Steel blanks for a lathe stand on this plate, on top of a robot cabinet, and a perforated sheet above it keeps them in place. Sizes are in mm from the plate's centre.

- It lies on two long rails, 40 wide, at y ±387, ending at x ±580, and on cross rails at x 0 and ±400. Each rail has a slot 8.2 wide along the middle of its top.
- M6 screws into the rails: x 0 and ±400 at y ±387; x ±400 at y ±135.
- M5 screws from above: the perforated sheet at (±360, ±320); stops at (±193, 348), (±257, 348), (400, -158), (400, -222), and (200, 232 and 264, -350).
- A control box at x -571 to -425, y -230 to -160 lies lower and must be reached from above.
- Load 850 N, as 42 blanks spaced 92 apart. Between the rails a blank may sink 3 at most.
- Coolant drips on it. 120 a year.

The cross rails leave spans of 400 mm. One blank per 92 x 92 mm is 0.0024 N/mm². For a 3 mm sheet running over three rails, w L² / 8 gives 48 N mm per mm of width, or 32 MPa. It sags by w L⁴ / 185EI = 2.1 mm with both spans full. The blanks leave one by one, so a full span can lie beside an empty one, and then it sags more: halfway between that 2.1 mm and the sag of a single sheet of 400 x 774 resting on all four sides, 0.11 w L⁴ / E t³ = 3.6 mm. That is 2.85 mm, still inside the 3 mm.

Aluminium 5052-H32 stands coolant. The sheet is laser-cut flat; nothing needs a bend.

The outline is 1,164 x 814 mm, which covers the rails. Both ends are cut back to x ±420 between y ±300, so a hand can reach the control box. Because both ends have the cut, the outline stays symmetrical. The four corners left standing still reach the ends of the long rails.

Ten holes of 6.6 take the rails' screws. Eleven of the thirteen M5 places are 7 mm holes for rivet nuts, since 3 mm of soft aluminium would not keep a thread that is used often. The other two, (400, -158) and (400, -222), lie over the slot of a cross rail, and a rivet nut swells to about 10 mm when it is set, while the slot is 8.2 wide. So these two holes are 5.5 mm, and the stop's screws go into M5 slot nuts in the rail. They slide in with the M6 ones, the nearest of which is 23 away, so nuts 20 long have room.

The part in OpenSCAD (millimetres):

```openscad
// Table plate.

$fn = 96;

CLEAR = [[2.5, 2.9], [3, 3.4], [4, 4.5], [5, 5.5], [6, 6.6], [8, 9], [10, 11]];
FRAME_Y = 409;
SKIN = 1;
SKIN_Y = FRAME_Y + SKIN;
RIVET_NUT = [7, 11.5];
RAIL = 40;
TABLE_T = 3;
TABLE_X = 582;
TABLE_WAIST = 300;
CROSS_X = 400;
RAIL_SCREW = 6;
BRACKET_T = 3;
TABLE_Y = SKIN_Y - BRACKET_T;
RAIL_Y = TABLE_Y - RAIL / 2;
RAIL_SCREW_X = [-400, 0, 400];
CROSS_SCREW_Y = [-135, 135];
MATRIX_SCREWS = [720, 640];
STOP_HOLES = 64;
STOP_BARS = [[-225, 348, 0], [225, 348, 0], [CROSS_X, -190, 90]];
STOP_SCREW_X = [200, 232, 264];
STOP_SCREW_Y = -350;
CORNER_R = 3;
eps = 0.1;

function mirrored(x, y) = [for (a = [-1, 1], b = [-1, 1]) [a * x, b * y]];

function around(centre, x, y) = [for (p = mirrored(x / 2, y / 2)) centre + p];

function bar_screws(bar) = [
    for (way = [-1, 1])
        [bar[0], bar[1]] + way * STOP_HOLES / 2 * [cos(bar[2]), sin(bar[2])]
];

module holes(d, spots) {
    for (p = spots)
        translate([p[0], p[1], -eps])
            cylinder(d = d, h = TABLE_T + 2 * eps);
}

TABLE_SCREWS = [for (way = [-1, 1], x = RAIL_SCREW_X) [x, way * RAIL_Y]];
CROSS_SCREWS = [for (way = [-1, 1], y = CROSS_SCREW_Y) [way * CROSS_X, y]];
SLOT_SCREWS = bar_screws(STOP_BARS[2]);  // the last bar lies over a cross rail's slot, too narrow for a set rivet nut: slot nuts instead
TABLE_NUTS = concat(
    bar_screws(STOP_BARS[0]),
    bar_screws(STOP_BARS[1]),
    around([0, 0], MATRIX_SCREWS[0], MATRIX_SCREWS[1]),
    [for (x = STOP_SCREW_X) [x, STOP_SCREW_Y]]
);

arm = [[CROSS_X + RAIL / 2, TABLE_WAIST], [TABLE_X, TABLE_Y - RAIL + 4], [TABLE_X, TABLE_Y]];
side = concat([for (i = [2:-1:0]) [arm[i][0], -arm[i][1]]], arm);

module outline() {
    // rounds the outer and the inner corners alike
    offset(r = CORNER_R)
        offset(r = -2 * CORNER_R)
            offset(delta = CORNER_R)
                polygon(concat(side, [for (p = side) -p]));
}

difference() {
    linear_extrude(height = TABLE_T)
        outline();
    holes(lookup(RAIL_SCREW, CLEAR), concat(TABLE_SCREWS, CROSS_SCREWS));
    holes(lookup(5, CLEAR), SLOT_SCREWS);
    holes(RIVET_NUT[0], TABLE_NUTS);
}
```
